This part turns a steering motor's rotation into a sideways push on a small car's two tie rods, 36.5 mm each way from the middle and with 889 N, or twice that at stall. From the middle of its axis, two greased bushes of 19.13 mm bore support it between 25 and 55 mm on each side; an 18-tooth pinion of module 1.5 and 20° stands upright 21.5 mm behind; a fixed 6 mm pin from above ends 6 mm over the axis and has to limit the travel and stop rotation; and bellows, clipped to the bushes alone, let a 19 mm round slide through their lips 88 to 92 mm out. Tie-rod balls 14 mm thick, held by M10 x 25 screws from above, have their centres 150 mm out and 10 mm up; three are built a year.

Ground 42CrMo4 bar of 19.05 mm runs in the bushes as supplied, so only local features are cut. Sawn length is 328 mm, 14 mm past each ball.

The teeth are cut last, with their tips at the bar's surface. That puts the pitch line 8.0 mm from the axis, where the pinion's 13.5 mm pitch radius meets it. Twenty gaps cover 93 mm, 10 mm more at each end than the 73 mm of travel.

The teeth are 10.3 mm wide at the pitch line. Root stress is 889 / (10.3 x 1.5 x 0.48) = 120 MPa, and 240 MPa at stall.

A slot on top, 6.1 mm wide, 4 mm deep and 79 mm long, meets the pin: (79 − 6) / 2 gives the 36.5 mm. Its sides stop rotation.

The bellows' lips stay in place while the bar slides through them. From lock to lock they touch it between 88 − 36.5 = 51.5 and 92 + 36.5 = 128.5 mm from its middle. It is round there: the gaps end at 47 mm and the flats begin at 133 mm.

Flats at the ends lie 3 mm above the axis, which sets the balls at 10 mm. They leave 12.5 mm of steel for the 11 mm of screw that enters.

The part in CadQuery (millimetres):

```python
"""Rack. Along X; its teeth point to -Y, the flats and the stop slot to +Z."""

import math
import cadquery as cq

SIDES = (-1, 1)
BACKLASH = 0.1
RACK_D = 19.05
RACK_EYE = 150
RACK_FLAT = 3
RACK_M, PINION_TEETH, RACK_GAPS, STEER = 1.5, 18, 20, 155
RACK_RATE = math.pi * RACK_M * PINION_TEETH / 360
RACK_TRAVEL = STEER * RACK_RATE
RACK_HALF, RACK_LAND, RACK_SLOT_W, RACK_SLOT_DEEP = RACK_EYE + 14, 17, 6.1, 4

pitch, line, lean = math.pi * RACK_M, RACK_M - RACK_D / 2, math.tan(math.radians(20))
half_gap = lambda y: pitch / 4 + BACKLASH / 2 + (line - y) * lean
low, high = line - 2, line + 1.25 * RACK_M
eyes = [(s * RACK_EYE, 0) for s in SIDES]

gaps = (
    cq.Sketch()
    .rarray(pitch, 1, RACK_GAPS, 1)
    .trapezoid(2 * half_gap(low), high - low, 90 - 20)
)
teeth = (
    cq.Workplane("XY", origin=(0, (low + high) / 2, 0))
    .placeSketch(gaps)
    .extrude(RACK_D, both=True)
)
slot = (
    cq.Workplane("XY", origin=(0, 0, RACK_D / 2 - RACK_SLOT_DEEP))
    .slot2D(2 * RACK_TRAVEL + 6, RACK_SLOT_W)
    .extrude(RACK_D)
)
flat_plane = cq.Workplane("XY", origin=(0, 0, RACK_FLAT))
flats = flat_plane.pushPoints(eyes).rect(2 * RACK_LAND, RACK_D + 1).extrude(RACK_D)

rack = (
    cq.Workplane("YZ")
    .circle(RACK_D / 2)
    .extrude(RACK_HALF, both=True)
    .cut(teeth)
    .cut(slot)
    .cut(flats)
    .copyWorkplane(flat_plane)
    .pushPoints(eyes)
    .hole(2 * 5)
)

result = rack
```
